Lid for the controller box on a prosthetic hand's forearm band. Heights are from the rim of the tray below; distances run back from the tray's wrist end.

- Tray: 92 × 35 mm, 7 mm rear corners, 1.4 walls. Its wrist end, 4.5 long, already stands full height, 6.5 above the rim. At the rear an 18 mm tongue rises inside the wall.
- Circuit board: top face 2.3 below the rim; it must be held down.
- Four M2 screws come up through the board, 29.5 and 66.5 back, 12.7 to each side, and end 0.8 above the rim.
- Rubber key, 38 back: 9 mm head up to 7.1, with a 12 mm skirt whose top is at 4.8; it must not fall out.
- Light pipe: 2 × 6 mm, 38 back, 9 to one side.
- Two cable grommets, 85 back and centred 1.7 below the rim, sit in open slots of the tray and need closing. Their flanges are 6.5 mm across, and the groove between them is 1 wide and 4 across.
- IP40, sweat; opened for repair. 300 a year.

Repair means that the screws will be undone again, so threads cut in plastic won't do. Each of the four posts has a 3 mm hole for an M2 insert. The posts are 5.2 mm thick and reach down to the board, so the screws that close the box also clamp it.

The lid is printed in PA12 powder and painted; 300 a year would not repay a mould. It continues the tray's 35 mm width and 1.4 mm wall, and starts 0.2 mm behind the collar and 0.2 mm above the rim, which leaves room for paint.

The roof's top is 6.5 mm above the rim, flush with the collar. Its underside then lies 0.3 mm over the key's skirt, and the 9.4 mm hole lets the head through but not the skirt. The key stands 0.6 mm proud.

A boss under the roof steadies the light pipe. At the grommets the wall thins to 1 mm, to enter their grooves, and the lid's edge presses them into their slots.

The model, in CadQuery:

```python
"""Controller lid. X = 0 is the tray's wrist end, and back is -X; Z = 0 is 1 mm below the tray's rim."""

import cadquery as cq

BOND = 0.05
PRINT_PLAY = 0.3
CASE_L, CASE_W, CASE_BOTTOM, CASE_TOP, CASE_SPLIT = 92, 35, -6, 7.5, 1
CASE_WALL, CASE_CORNER, CASE_EDGE, CASE_COLLAR, SEAM = 1.4, 7, 3.5, 4.5, 0.2
BOARD_T = 1.6
BOARD_X = -45
BOARD_Z = -2.9
BOARD_HOLES = [(x, y) for x in (-21.5, 15.5) for y in (-12.7, 12.7)]
POST_D = 5.2
INSERT_L = 3
BUTTON_X = -38
BUTTON_D = 9
LIGHT_AT = (-38, -9)
LIGHT_D = 2
PORT_X = -85
PORT_Z = -0.7
PORT_WALL = 1
PORT_FLANGE = (6.5, 1.2)
PORT_BOSS = (9, 2.7)


def level(z):
    return cq.Workplane("XY", origin=(0, 0, z))


def case_body(inset, front=0):
    back = inset - CASE_L
    return (
        cq.Workplane("XY", origin=(back, 0, CASE_BOTTOM + inset))
        .box(front - back, CASE_W - 2 * inset, CASE_TOP - CASE_BOTTOM - 2 * inset, centered=(False, True, False))
        .edges("|Z and <X")
        .fillet(CASE_CORNER - inset)
        .faces(">Z")
        .edges("not >X")
        .fillet(CASE_EDGE - inset)
    )


POSTS = [(BOARD_X + x, y) for x, y in BOARD_HOLES]


def port_cylinder(side, radius, depth):
    """A cylinder at a port, from depth below the case's side inward."""
    return (
        cq.Workplane("XZ", origin=(PORT_X, side * (CASE_W / 2 - depth), PORT_Z))
        .circle(radius)
        .extrude(side * PORT_BOSS[1])
    )


def case_walls(front, inside_front):
    """With a flat at each port, as thick as the grommet's groove is wide."""
    walls = case_body(0, front)
    for side in (1, -1):
        walls = walls.union(port_cylinder(side, PORT_BOSS[0] / 2, 0))
    walls = walls.cut(case_body(CASE_WALL, inside_front))
    for side in (1, -1):
        walls = walls.cut(port_cylinder(side, PORT_FLANGE[0] / 2 + PRINT_PLAY, PORT_WALL))
    return walls


board_top = BOARD_Z + BOARD_T
lid = (
    case_walls(-CASE_COLLAR - SEAM, 0)
    .cut(level(CASE_SPLIT + SEAM).rect(3 * CASE_L, 3 * CASE_W).extrude(-20))
    .union(level(board_top).pushPoints(POSTS).circle(POST_D / 2).extrude(CASE_TOP - board_top - 1))
    .cut(level(board_top).pushPoints(POSTS).circle(1.5).extrude(INSERT_L + 1.5))
    .union(level(CASE_TOP - 1).center(*LIGHT_AT).circle(LIGHT_D).extrude(-3))
    .cut(level(0).center(*LIGHT_AT).circle((LIGHT_D + 2 * BOND) / 2).extrude(20))
    .cut(level(0).center(BUTTON_X, 0).circle(BUTTON_D / 2 + SEAM).extrude(20))
)

result = lid
```
